- Distributes oil to three valves inside a robot's thigh and carries them.
- Fits between two side plates, 145 mm apart inside. Datum: its own middle plane. Each plate has two clearance holes for M6 screws on that plane, 55 mm above and below the block's centre.
- Valves stand on its rear: 136 long across the thigh, 32 wide and 32 high. Ports in one line at -28 (pressure), -12 and 12 (work) and 28 mm (return), and two M5 screws 22 mm apart.
- The front cover is 26 mm ahead of the middle plane. It has slots at 55 mm pitch, one row per valve. Cylinders begin 50 mm behind the middle plane.
- Each work line leaves at the front through a fitting with an M10 × 1 stud, 14 mm high.
- Supply and return hoses come from above, M10 × 1.
- Supply 6.9 MPa, 6 L/min. Work lines reach 17 MPa; rate everything for 21 MPa.
- 2 a year.

The cover leaves 26 mm, and a fitting takes 14 of it. A block 20 mm thick uses 10, which leaves 2 mm free. It is milled from 6061-T6, 145 × 158 mm, and M6 threads in its ends tie it between the side plates.

Pressure and return run in two 9 mm galleries along the block, right under the valves' outer ports. At 6 L/min the oil moves at 1.6 m/s. They are drilled from both ends, so every end has an M10 × 1 port: hoses above, plugs below. The galleries lie 2 mm toward the valves.

Each work port goes straight through: a 4.5 mm passage from the valve face meets an M10 × 1 port from the front. The ports sit at ±14 instead of ±12 mm, and 4.5 mm of metal remains between thread and gallery. The thinnest wall, 3 mm over the end ports, sees about 21 × 5 / 3 = 35 MPa at the rated pressure.

The valves follow the cover's 55 mm pitch.

The model, in build123d:

```python
"""Thigh manifold."""

from build123d import *

X, Y, Z = Vector(1, 0, 0), Vector(0, 1, 0), Vector(0, 0, 1)
PITCH = {3: 0.5, 4: 0.7, 5: 0.8, 6: 1, 8: 1.25, 10: 1, 12: 1.75, 14: 1, 25: 1}  # M10, M14 and M25 are fine threads
TAP_DEPTH = {3: 9, 4: 12, 5: 13, 6: 15, 8: 20, 10: 10, 12: 22}
PLATE = 10
THIGH_W = 165
VALVE_SCREW = 11
MANIFOLD_T, MANIFOLD_W = 20, THIGH_W - 2 * PLATE
GALLERY_X, GALLERY_Z, GALLERY_D, WORK_X, PORT_X, PASSAGE_D = 28, 2, 9, 12, 14, 4.5
PORT = 10
STATION_PITCH = 55
STATION_END = 24
MANIFOLD_SCREW_Z = (-55, 55)


def grid(xs, ys):
    return [(x, y) for x in xs for y in ys]


def both(value, middle=0):
    return (middle - value, middle + value)


def cut(profile, points, way):
    """Sinks a round tool of this profile (radius, depth) into the open part at each point."""
    tool = Solid.revolve(Face(Wire.make_polygon([(0, 0, 0)] + [(r, 0, depth) for r, depth in profile])), 360, Axis.Z)
    add([Plane(Vector(*point), z_dir=way).location * tool for point in points], mode=Mode.SUBTRACT)


def bored(diameter, depth, points, way):
    cut([(diameter / 2, 0), (diameter / 2, depth), (0, depth)], points, way)


def drilled(diameter, depth, points, way):
    cut([(diameter / 2, 0), (diameter / 2, depth), (0, depth + 0.3 * diameter)], points, way)


def tapped(size, points, way, depth=None):
    """Blind tapped holes; the drill runs three pitches past the thread."""
    depth, core = depth or TAP_DEPTH[size], round(size - PITCH[size] + 0.01, 1)
    floor = depth + 3 * PITCH[size]
    cut([(size / 2, 0), (size / 2, depth), (core / 2, depth), (core / 2, floor), (0, floor + 0.3 * core)], points, way)


def valve_stations(stations, length):
    """The drillings of a manifold: pressure and return galleries along y, a valve face on top and two work ports under each."""
    bored(GALLERY_D, length, [(x, -length / 2, GALLERY_Z) for x in both(GALLERY_X)], Y)
    for way in (-1, 1):
        bored(PORT, TAP_DEPTH[PORT], [(x, way * length / 2, GALLERY_Z) for x in both(GALLERY_X)], Y * -way)
    drilled(PASSAGE_D, MANIFOLD_T / 2 - GALLERY_Z, [(*p, MANIFOLD_T / 2) for p in grid(both(GALLERY_X), stations)], -Z)
    drilled(PASSAGE_D, MANIFOLD_T / 2, [(*p, MANIFOLD_T / 2) for p in grid(both(WORK_X), stations)], -Z)
    tapped(PORT, [(*p, -MANIFOLD_T / 2) for p in grid(both(PORT_X), stations)], Z)
    tapped(5, [(0, y, MANIFOLD_T / 2) for station in stations for y in both(VALVE_SCREW, station)], -Z, 10)


length = 2 * (STATION_PITCH + STATION_END)
with BuildPart() as part:
    Box(MANIFOLD_W, length, MANIFOLD_T)
    valve_stations((-STATION_PITCH, 0, STATION_PITCH), length)
    for way in (-1, 1):
        tapped(6, grid([way * MANIFOLD_W / 2], MANIFOLD_SCREW_Z), X * -way)

result = part.part
```
